A camera reads codes on the ground through a hole in a robot's floor plate. Its holder must go in and come out from below with the camera on it. The datum is the underside of the floor plate, on the camera's axis. The hole is 85 x 58, with M5 threads round it on a pattern of 112 x 28, the long sides agreeing. The camera's top seats 72.1 above the datum; it has two M4 threads 32 apart along the long side, and a round connector boss of 15.8 in the middle. Its body is 50 square, with a ring light of 54 below. A round opening of 144 in the belly pan is the only way in. Dust and splashes reach this space. The maker builds 400 robots a year.

Because it enters from below, the bracket's feet must bear on the plate's underside while its roof stands above the hole. That gives a hat section: two feet, two legs and a roof, from one strip of 1.9 mm DC01 with four bends, zinc plated against the damp.

The legs are 76 apart inside, which leaves 11 on each side of the ring light, and 79.8 outside, so they pass the 85 hole. The strip is 50 wide for the 58 side. The feet reach 65 from the middle; their corners are then 70 from the axis and pass the 144 opening.

The roof has a 16 hole for the connector boss and two 4.5 holes, so the camera hangs from screws put in on top before the unit is lifted in. Four 5.5 holes in the feet are reached from below.

The part in CadQuery (millimetres):

```python
"""Camera bracket. Goes up through the floor with the camera on it.

z = 0 is the underside of its feet, 1.9 below the underside of the floor plate; x runs along the hole's long side.
"""

import cadquery as cq

LIGHT = 1.9
CLEAR = {3: 3.4, 4: 4.5, 5: 5.5, 6: 6.6, 8: 9, 10: 11}
FLOOR_Z = 76
CAMERA_TOP, CAMERA_SPAN, CAMERA_FEET, CAMERA_HOLES = 150, 38, (112, 28), 32


def level(z):
    return cq.Workplane("XY", origin=(0, 0, z))


CAMERA_H = CAMERA_TOP - FLOOR_Z + LIGHT

reach, top = CAMERA_FEET[0] / 2 + 9, CAMERA_H - LIGHT
side = CAMERA_SPAN + LIGHT

bracket = (
    cq.Workplane("XZ")
    .polyline([
        (-reach, 0), (-CAMERA_SPAN, 0), (-CAMERA_SPAN, top),
        (CAMERA_SPAN, top), (CAMERA_SPAN, 0), (reach, 0),
        (reach, LIGHT), (side, LIGHT), (side, CAMERA_H),
        (-side, CAMERA_H), (-side, LIGHT), (-reach, LIGHT),
    ])
    .close()
    .extrude(25, both=True)
)

# Inside of the bends, then outside
bracket = (
    bracket
    .edges("|Y")
    .edges(cq.selectors.BoxSelector((-side - 1, -1, LIGHT / 2), (side + 1, 1, top + LIGHT / 2)))
    .fillet(LIGHT)
    .edges("(|Y and (<Z or >Z)) except (<X or >X)")
    .fillet(2 * LIGHT)
)

bracket = (
    bracket
    .copyWorkplane(level(LIGHT))
    .rarray(*CAMERA_FEET, 2, 2)
    .hole(CLEAR[5], LIGHT)
    .copyWorkplane(level(CAMERA_H))
    .rarray(CAMERA_HOLES, 1, 2, 1)
    .hole(CLEAR[4], LIGHT)
    .copyWorkplane(level(CAMERA_H))
    .pushPoints([(0, 0)])
    .hole(16, LIGHT)
)

result = bracket
```
